In a cast resin transformer an insulating cylinder stands between the low-voltage and high-voltage coils. Spacers keep all three concentric.

- There is a 16 mm gap on each side of the cylinder; the coils are 690 high.
- Spacers go in last, from above or below, past the edge of a coil that may stand slightly off centre. Each is dressed to its gap and driven in wet with epoxy, which holds it to the cylinder only.
- Air must rise through the gaps.
- The two gaps together face a 75 kV impulse, so the surface path across a spacer matters.
- The low-voltage coil's own cooling duct is also 16 deep; a stock profile that serves both is welcome.
- Class F temperatures. 72 per transformer, 21,600 a year.

A pultruded glass-fibre profile insulates, stands the heat and needs only sawing before it is dressed to its gap at assembly, which suits 21,600 pieces.

The section is a dog-bone, 16 across the gap and 10 wide, with a waist of 6. Its flank measures about 19 mm from coil to cylinder, against 16 for a plain rectangle, so the surface path along the flank is longer. Across the square sawn end it is still a straight 16, so the shortest path is no longer than a plain rectangle's, and the insulation must be judged on 16 mm a spacer. The same section fits the low-voltage coil's duct.

Each piece is only 80 long, which leaves most of the 690 height open to air.

The leading end is cut on a slant, 20 long and right across the thickness. The long side slides along the cylinder while the slanted side pushes the coil into place. A square end would catch on the coil's edge.

The part in FreeCAD (millimetres):

```python
"""Radial spacer. Its long side slides on the insulating cylinder, and its bevel leads it in past a coil."""

import FreeCAD as App
import Part
from FreeCAD import Vector

LV_DUCT = 16
STICK_W = 10
STICK_WAIST = 6
SPACER_H = 80
SPACER_TIP = 20


def dog_bone():
    """A pultruded section; x lies across the duct."""
    x = LV_DUCT / 2
    y = STICK_W / 2
    waist = STICK_WAIST / 2
    c = y - waist
    groove = LV_DUCT / 4
    half = [
        Vector(x, waist, 0),
        Vector(x - c, y, 0),
        Vector(groove, y, 0),
        Vector(groove - c, waist, 0),
        Vector(c - groove, waist, 0),
        Vector(-groove, y, 0),
        Vector(c - x, y, 0),
        Vector(-x, waist, 0),
    ]
    points = half + [Vector(-p.x, -p.y, 0) for p in half]
    return Part.Face(Part.makePolygon(points + points[:1]))


section = dog_bone()
length = SPACER_H
tip = SPACER_TIP

thickness = LV_DUCT
# The stick is drawn overlong, and the bevel cuts it to length
stick = section.extrude(Vector(0, 0, -length - tip))
bevel = Part.Face(Part.makePolygon([
    Vector(-thickness, -STICK_W, -length - tip / 2),
    Vector(thickness, -STICK_W, -length + 3 * tip / 2),
    Vector(thickness, -STICK_W, -length - 2 * tip),
    Vector(-thickness, -STICK_W, -length - 2 * tip),
    Vector(-thickness, -STICK_W, -length - tip / 2),
])).extrude(Vector(0, 2 * STICK_W, 0))

result = stick.cut(bevel)
Part.show(result)
```
